- Closes the outside of a pool robot's track wheel and turns with it.
- Datum: the rim's outer face, on the axle; outboard is positive.
- Rim: bore 133, flared to 134.2 at the mouth. Four windows at 90°, 8.4 wide, each with a ledge at -11.3.
- Track: inner teeth with tips at radius 70 and outer faces at -0.5; band inside at radius 75. Nothing on the wheel keeps the teeth from walking outward, so this part must.
- The axle's screw head reaches +3.3.
- A fixed plate surrounds part of it at radius 76.5.
- 22 rpm, knocks against pool walls, sun, chlorine, grit.
- It shows from the side; a carton leaves 30 outboard.
- 80,000 a year.

Two jobs meet here: a face that takes sun and knocks, and a guide for the track. ASA, injection moulded, does both in one piece.

A flange of radius 74.5 and 1.8 mm thick stands beside the track's teeth. It overlaps them by 4.5 mm, yet stays 0.5 mm inside the band and 2 mm inside the fixed plate.

Four hooks snap into the rim's windows, so there are no screws on 80,000 covers. Each is 8 mm wide and about 1.9 mm thick, and catches 0.6 mm. Its barb is flat, though, and the corners meet the round bore first, so it must bend 0.75 mm to pass. Over its 11.5 mm length that is 1.5 x 1.9 x 0.75 / 11.5² = 1.6% strain; ASA should be asked for about 1.9% at most, and only once or twice. A catch of 0.8 mm would bend the hook 0.95 mm, which is 2.0%. A sharp corner at the root would add to the strain, so the root has a radius of 0.5 mm on its outer side, which is the stretched one; the flare of the rim's mouth leaves room for it. A short spigot in the rim's bore centres the cover, so the hooks only hold it.

The dome rises 9.5 mm and clears the screw head. Five petal-shaped recesses, with floors 4.6 mm below the crown, have their own raised backs, so the wall round them stays near 3 mm and doesn't sink. The five darts between them have no such backs: they thin the dome to 2.1 mm at their wide end and to 1.4 mm at their tip, where their floor is under 1 mm wide.

CAD program (CadQuery, mm):

```python
"""Wheel cover."""

import cadquery as cq

RIM_IN = 66.5
COVER_R, COVER_H, PETALS = 72, 9.5, 5
GUIDE_R, GUIDE_T = 74.5, 1.8  # the cover's flange, which flanks the track's teeth on the outside
HOOK_W, HOOK_L = 8, 11.5  # the cover's four hooks


def outline(points, plane="XY", offset=0):
    """A closed outline on a plane. A point is (x, y); [x, y] between two points lies on an arc that joins them."""
    sketch, through = cq.Workplane(plane).workplane(offset=offset).moveTo(*points[0]), None
    for p in [*points[1:], points[0]]:
        if isinstance(p, list):
            through = p
            continue
        sketch = sketch.threePointArc(tuple(through), p) if through else sketch.lineTo(*p)
        through = None
    return sketch.wire()


def tapered(*levels):
    """A solid through outlines, each given as (points, z)."""
    return cq.Workplane(obj=cq.Solid.makeLoft([outline(points, offset=z).val() for points, z in levels], True))


def ring_of(body, count, start=0):
    turns = [cq.Location((0, 0, 0), (0, 0, 1), start + k * 360 / count) for k in range(count)]
    return cq.Workplane().newObject([body.val().moved(turn) for turn in turns])


def petal(grow):
    """The mouth and the floor of a large recess in the wheel cover."""
    g = grow
    mouth = [(17 - g, -4 - g), [36, -16.5 - g], (55 + g / 2, -17 - g), [62.5 + g, 0], (55 + g / 2, 17 + g), [36, 16.5 + g], (17 - g, 4 + g), [14 - g, 0]]
    floor = [(35 - g, -6 - g), [43, -12 - g], (54 + g / 2, -11.5 - g), [59.5 + g, 0], (54 + g / 2, 11.5 + g), [43, 12 + g], (35 - g, 6 + g), [32.5 - g, 0]]
    return mouth, floor


def dart(e):
    return [(24 + 8 * e, -1 + 0.6 * e), (57 - e, -6 + 2 * e), [60 - 2 * e, 0], (57 - e, 6 - 2 * e), (24 + 8 * e, 1 - 0.6 * e)]


r, h = COVER_R, COVER_H
section = [(0, h), (30, h - 0.1), (63, h - 1), [69.3, h - 3], (r - 0.2, 2.5), (r, GUIDE_T), (GUIDE_R, GUIDE_T), (GUIDE_R, 0), (r - 2, 0), (r - 2.2, 2.2), (r - 2.9, 3.2), (RIM_IN + 1.3, 3.3), (RIM_IN + 1.2, 0), (RIM_IN, 0),
           (RIM_IN - 0.05, -2), (RIM_IN - 0.6, -3), (RIM_IN - 2.1, -3), (RIM_IN - 2.3, h - 4.3), (30, h - 3.3), (0, h - 3.2)]
(mouth, floor), (back, back_floor) = petal(0), petal(1.2)
# The barb's corners bend a hook by 0.75 in the round bore; an arc of radius 0.5 rounds its root on the stretched side.
hook = [(RIM_IN - 2.2, 0.5), (RIM_IN - 1.9, -HOOK_L - 3.4), (RIM_IN - 0.8, -HOOK_L - 3.4), (RIM_IN + 0.7, -HOOK_L - 0.8), (RIM_IN + 0.7, -HOOK_L), (RIM_IN - 0.2, -HOOK_L),
        (RIM_IN - 0.2, -0.48), [RIM_IN - 0.05, -0.13], (RIM_IN + 0.3, 0.02), (RIM_IN + 0.3, 0.5)]

gap = cq.Workplane().box(r - RIM_IN + 4, HOOK_W + 3, 4, centered=(False, True, False)).translate((RIM_IN - 4, 0, -4))
hook_body = outline(hook, "XZ", -HOOK_W / 2).extrude(HOOK_W)

result = (
    outline(section, "XZ")
    .revolve(360, (0, 0, 0), (0, 1, 0), clean=False)
    .cut(ring_of(gap, 4), clean=False)
    .union(ring_of(hook_body, 4), clean=False)
    .union(ring_of(tapered((back, h - 2), (back_floor, h - 7.6)), PETALS), clean=False)
    .cut(ring_of(tapered((mouth, h + 0.1), (floor, h - 4.6)), PETALS), clean=False)
    .cut(ring_of(tapered((dart(0), h + 0.1), (dart(1), h - 2)), PETALS, 180 / PETALS), clean=False)
)
```
